- Output gear and shaft of a sweeping roller's drive. The user must be able to tilt the roller off it by about 7 degrees.
- Datum: the ball bearing's face toward the gear; gear side positive.
- Ball bearing 10 x 15 x 4, from −4 to 0.
- Plain bush, 5.02 mm bore, from 9.1 to 13.1 mm.
- Driver: 12 teeth, module 0.8, shift +0.35, at 14.4 mm, facing 0.3 to 5.8 mm; step-down 2:1.
- In one piece with the driver, from 5.8 to 8.8 mm: a wheel of 22.4 mm, whose teeth pass 3.2 mm from this part's axis.
- Roller: a 7.3 mm square socket, mouth at −5.4 mm, 8.6 mm deep.
- Torque 0.05 N·m, peak 0.15; 1,300 rpm.
- Hair and damp on the roller's side.
- 50,000 a year.

Gear, shaft and coupling are one acetal moulding, so no joint has to carry the torque.

The gear has 24 teeth, 4.8 mm wide. At 0.15 N·m the tooth force is 150 / 9.6 = 16 N, about 25 MPa at the root, which is 1.1 mm thick, when one tooth takes it all at its tip. Acetal yields at some 60 MPa, and the running torque gives only about 8. A collar of 11.4 mm rests on the bearing's inner ring. The journal is 10.04 mm over its first 2.9 mm for a light press, then slimmer, so that the bearing starts on it freely. On the other side a 4.88 mm stub runs in the bush.

The roller hangs on a 6.8 mm square, loose in its 7.3 mm socket. It is only 5 mm long, and its last 1.4 mm tapers at 15 degrees. Together these let the roller tilt off and find its way back on.

Holes from both ends, 4 and 2.4 mm, leave a 2 mm web between them. They avoid thick sections that would sink. At its hollow part the square still sees only about 3 MPa.

CAD program (FreeCAD, mm):

```python
"""Brush gear. Output gear of the main brush: a stub that runs in the lid's bush, a collar and a journal for the ball bearing, and a square with a tapered nose."""

import math
import FreeCAD as App
import Part
from FreeCAD import Vector

WALL, THIN = 2, 1.6
DRAFT, LEAST_DRAFT = 1, 0.6
CORNER_R = THIN / 2
OUTPUT_24 = (0.8, 24, -0.35)
BACKLASH = 0.15
OUTPUT_W = 4.8
END_PLAY = 0.15
AXLE_D = 5
BUSH_L = 4
BRUSH_CASE_DEPTH = 10.7
DRIVE_SQUARE, DRIVE_SHOULDER, DRIVE_BEARING = 6.8, -5.2, (10, 15, 4)  # 6700 ball bearing


def polar(r, angle):
    return Vector(r * math.cos(math.radians(angle)), r * math.sin(math.radians(angle)), 0)


def disc(d, start, end, lean=DRAFT):
    """A round solid from start to end along Z; it narrows toward the end by lean degrees."""
    height = abs(end - start)
    base, direction = Vector(0, 0, start), Vector(0, 0, end - start)
    if not lean:
        return Part.makeCylinder(d / 2, height, base, direction)
    return Part.makeCone(d / 2, d / 2 - height * math.tan(math.radians(lean)), height, base, direction)


def rounded_square(w, r, z):
    h, c = w / 2, w / 2 - r
    up = Vector(0, 0, 1)
    return Part.Wire([
        Part.makeLine(Vector(h, -c, z), Vector(h, c, z)),
        Part.makeCircle(r, Vector(c, c, z), up, 0, 90),
        Part.makeLine(Vector(c, h, z), Vector(-c, h, z)),
        Part.makeCircle(r, Vector(-c, c, z), up, 90, 180),
        Part.makeLine(Vector(-h, c, z), Vector(-h, -c, z)),
        Part.makeCircle(r, Vector(-c, -c, z), up, 180, 270),
        Part.makeLine(Vector(-c, -h, z), Vector(c, -h, z)),
        Part.makeCircle(r, Vector(c, -c, z), up, 270, 360),
    ])


def square(w, start, end, lean=DRAFT):
    """A square solid with round corners from start to end along Z; it narrows toward the end by lean degrees."""
    inset = abs(end - start) * math.tan(math.radians(lean))
    return Part.makeLoft([rounded_square(w, CORNER_R, start),
                          rounded_square(w - 2 * inset, CORNER_R - inset, end)], True, True)


def teeth(gear):
    """Involute spur teeth, the first one on +x."""
    module, count, shift = gear
    pitch, pressure = module * count / 2, math.radians(20)
    base, tip, root = pitch * math.cos(pressure), pitch + module * (1 + shift), pitch - module * (1.25 - shift)
    involute = lambda a: math.tan(a) - a
    half = lambda r: math.degrees((math.pi / 2 + 2 * shift * math.tan(pressure) - BACKLASH / 2) / count + involute(pressure) - involute(math.acos(min(base / r, 1))))
    start = base if base > root + 0.15 else root
    middle = start + 0.4 * (tip - start)
    edges = []
    for k in range(count):
        a = 360 * k / count
        right = [polar(r, a - half(r)) for r in (start, middle, tip)]
        left = [polar(r, a + half(r)) for r in (tip, middle, start)]
        if start > root:
            edges.append(Part.makeLine(polar(root, a - half(root)), right[0]))
        edges.append(Part.Arc(*right).toShape())
        edges.append(Part.makeLine(right[-1], left[0]))
        edges.append(Part.Arc(*left).toShape())
        if start > root:
            edges.append(Part.makeLine(left[-1], polar(root, a + half(root))))
        edges.append(Part.makeLine(polar(root, a + half(root)), polar(root, a + 360 / count - half(root))))
    return Part.Face(Part.Wire(edges))


BRUSH_GEAR_Z = 0.3
STUB_BUSH_Z = BRUSH_CASE_DEPTH - THIN
STUB_END = STUB_BUSH_Z + BUSH_L - 0.5

gear = teeth(OUTPUT_24).extrude(Vector(0, 0, OUTPUT_W))
gear.translate(Vector(0, 0, BRUSH_GEAR_Z))
top, floor = BRUSH_GEAR_Z + OUTPUT_W, BRUSH_GEAR_Z + WALL + 0.4
gear = gear.cut(disc(13.6, top, floor, 3).cut(disc(7, top, floor, -3)))

body = gear.multiFuse([
    disc(AXLE_D + 0.9, BRUSH_GEAR_Z + OUTPUT_W, STUB_BUSH_Z - END_PLAY, LEAST_DRAFT),
    disc(AXLE_D - 0.12, STUB_BUSH_Z - END_PLAY, STUB_END - 0.6, 0),
    disc(AXLE_D - 0.12, STUB_END - 0.6, STUB_END, 30),
    disc(DRIVE_BEARING[0] + 1.4, BRUSH_GEAR_Z, 0, 0),
    disc(DRIVE_BEARING[0] + 0.04, 0, -2.9, 0),
    disc(DRIVE_BEARING[0] - 0.05, -2.9, DRIVE_SHOULDER, 3),
    square(DRIVE_SQUARE, DRIVE_SHOULDER, DRIVE_SHOULDER - 3.6, LEAST_DRAFT),
    square(DRIVE_SQUARE - 0.1, DRIVE_SHOULDER - 3.6, DRIVE_SHOULDER - 5, 15),
]).removeSplitter()
body = body.cut(disc(4, DRIVE_SHOULDER - 5, 2.9))
body = body.cut(disc(2.4, STUB_END, 2.9 + WALL))

result = body.removeSplitter()
Part.show(result)
```
